We need the bar that turns a robot's sideways push into the stroke of a tool changer's lock. Datum: flange axis, coupling face z = 0, lock open.

It runs 9 mm toward +x in a slot 9 wide, between a bed at z 0.87 and a roof at z 5. The slot ends at x 17 with 3.1 mm corner radii. The body's nose ends at x -42.

A fixed 5 mm pin comes up from below at x -46 and drives it both ways. That pin has a 6.2 mm collar up to z 0.8. Once locked, a sprung 5 mm pin at x -37 must drop 2.5 mm into the bar from above and block it. A 3 mm sprung ball in the roof at x -21 should hold both end positions.

It drives a carrier, x -7.7 to 3.5 and 15.3 wide, top at z 1.9, with an M4 thread at x 0. Above that thread the roof has a slot 8 wide, from x -4 to 13 and up to z 9, in which the screw's head travels. Worst push is 300 N. It runs greased, for a million cycles; 300 a year.

A flat bar, 57 x 8.88 x 4, is milled from 420, hardened against the pins and the ball, and ground on both faces to run in its slot.

One 5.4 mm eye at x -46 does two jobs. The driving pin enters it from below, and after 9 mm of travel it stands under the blocking pin at x -37. Its lower lead-in of 0.8 mm guides the driving pin and clears the collar.

Two conical dimples, 9 mm apart, give the ball its end positions. A notch 1 mm deep in the underside fits over the carrier, so its shoulders take the push and the M4 screw only holds the two together. With the carrier's edges broken by 0.3, the shoulder bears 300 / (0.7 x 8.88) = 48 MPa.

The tail has the slot's 3.1 mm corner radius and stops 1 mm short of its end when locked.

The part in FreeCAD (millimetres):

```python
"""Slider, lock open. Its z = 0 is the bar's underside, SLIDER_Z above the coupling face; x is from the flange axis."""

import FreeCAD as App
import Part
from FreeCAD import Vector
from math import radians, tan

EDGE = 0.3  # broken edges
STROKE = 9
TRACK_R = 3.1
SCREW_SUNK = 0.4
SLIDER_W, SLIDER_H, SLIDER_Z, SLIDER_NOSE, SLIDER_TAIL, SLIDER_BEVEL = 8.88, 4, 0.9, -50, 7, 0.5
EYE_X, EYE_D, EYE_MOUTH, EYE_LEAD = -46, 5.4, 0.6, 0.8  # the lower lead-in also clears the driving pin's collar
CARRIER_X = (-7.7, 3.5)
CARRIER_W = 15.3
CARRIER_TOP = 1.9
CARRIER_PLAY = 0.06
DETENT_X, DIMPLE_DEPTH, DIMPLE_ANGLE = -21, 1, 120
M4_HEAD = 7.5
M4_CLEAR = 4.5


def upright_edges(shape, x):
    """The bar's vertical edges at x."""
    middle = SLIDER_H / 2
    return [e for e in shape.Edges if abs(e.CenterOfMass.x - x) < 1e-4 and abs(e.CenterOfMass.z - middle) < 1e-4]


def top_edges(shape):
    return [e for e in shape.Edges if abs(e.CenterOfMass.z - SLIDER_H) < 1e-4]


def bottom_edges(shape):
    return [e for e in shape.Edges if abs(e.CenterOfMass.z) < 1e-4]


slider = Part.makeBox(SLIDER_TAIL - SLIDER_NOSE, SLIDER_W, SLIDER_H, Vector(SLIDER_NOSE, -SLIDER_W / 2, 0))
slider = slider.makeFillet(TRACK_R, upright_edges(slider, SLIDER_TAIL))
slider = slider.makeChamfer(SLIDER_BEVEL, upright_edges(slider, SLIDER_NOSE))
slider = slider.makeChamfer(EDGE, top_edges(slider) + bottom_edges(slider))

eye_r = EYE_D / 2
slider = slider.cut(Part.makeCylinder(eye_r, SLIDER_H, Vector(EYE_X, 0, 0)))
slider = slider.cut(Part.makeCone(eye_r, eye_r + EYE_MOUTH, EYE_MOUTH, Vector(EYE_X, 0, SLIDER_H - EYE_MOUTH)))
# lead-in for the driving pin
slider = slider.cut(Part.makeCone(eye_r + EYE_LEAD, eye_r, EYE_LEAD, Vector(EYE_X, 0, 0)))

slider = slider.cut(Part.makeCylinder(M4_CLEAR / 2, SLIDER_H))
slider = slider.cut(Part.makeCylinder(M4_HEAD / 2, SCREW_SUNK, Vector(0, 0, SLIDER_H - SCREW_SUNK)))

dimple_r = DIMPLE_DEPTH * tan(radians(DIMPLE_ANGLE / 2))
for x in (DETENT_X, DETENT_X - STROKE):  # dimples for open and locked
    slider = slider.cut(Part.makeCone(0, dimple_r, DIMPLE_DEPTH, Vector(x, 0, SLIDER_H - DIMPLE_DEPTH)))

# the notch that takes the carrier
slider = slider.cut(Part.makeBox(
    CARRIER_X[1] - CARRIER_X[0] + 2 * CARRIER_PLAY, CARRIER_W, CARRIER_TOP - SLIDER_Z,
    Vector(CARRIER_X[0] - CARRIER_PLAY, -CARRIER_W / 2, 0)))

result = slider
Part.show(result)
```
